Side wall of a drawer box, 1,200 a year, left and right the same. The drawer holds 5 kg and must survive a 250 N pull on its front, half of it through each side.

Datum: middle of the length, on the bottom edge, at the plane where the slide touches the outside; x along, y inward, z up. The drawer's inner front and back are 130 high. Their shoulders meet the side at y 15, and their tongues, 6 thick, reach out to y 9 at x ±165 to ±171. The bottom is 6 mm plywood, centred on z 12, and reaches out to y 10. The slide is held by 4 mm screws at z 30, x 0 and ±128, which go 10 mm into the wood. The drawer's outer front is screwed on against the box at x 180; at the back there's room to x -200. It's used indoors, and nothing rubs on it.

The pull decides the ends. It drives the front's tongue toward the end of the side, so the joint has to lock and not rely on glue alone. I let the side run on past the housing to a length of 360 mm. That leaves 9 x 130 mm of pine beyond the tongue, and 125 N shears it along the grain at only 0.1 MPa.

The wall is 15 thick. The housings and the groove for the bottom are all 6 deep and 6.2 wide, so one cutter at one height does them with the piece lying flat. They run right through, with no stopped cuts.

The slide's screws get 2.8 mm pilot holes, 10 deep, so 5 mm of wood is left and no tip comes through inside. The holes are symmetrical about the middle, so the same side fits left and right. It stays bare, as nothing rubs on it.

CAD program (FreeCAD, mm):

```python
"""Drawer side. Here the inner face is on y = 0 and y runs outward, so the brief's y is WALL - y."""

import FreeCAD as App
import Part
from FreeCAD import Vector

PLY = 6
FIT = 0.2  # play in glued joints
GROOVE = PLY + FIT
SLIDE_HOLES = [-128, 0, 128]  # on the 32 mm system
WEB = 2
SLIDE_Z = 35
BOX_L, BOX_H, BOX_Z, WALL = 360, 130, 5, 15  # SLIDE_Z and BOX_Z are the heights of slide and box above the case's rail under the drawer
HOUSING_D = 6
BOTTOM_Z = 12
INSIDE_L = BOX_L - 2 * WALL
PILOT_D = 2.8
SIDE_SCREW_L = 12

side = Part.makeBox(BOX_L, WALL, BOX_H, Vector(-BOX_L / 2, 0, 0))

cuts = [Part.makeBox(BOX_L, HOUSING_D, GROOVE, Vector(-BOX_L / 2, 0, BOTTOM_Z - GROOVE / 2))]

# housings that lock the tongues against a pull
for x in (-(INSIDE_L + PLY) / 2, (INSIDE_L + PLY) / 2):
    cuts.append(Part.makeBox(GROOVE, HOUSING_D, BOX_H, Vector(x - GROOVE / 2, 0, 0)))

for x in SLIDE_HOLES:
    cuts.append(
        Part.makeCylinder(PILOT_D / 2, SIDE_SCREW_L - WEB, Vector(x, WALL, SLIDE_Z - BOX_Z), Vector(0, -1, 0))
    )

side = side.cut(cuts).removeSplitter()

result = side
Part.show(result)
```
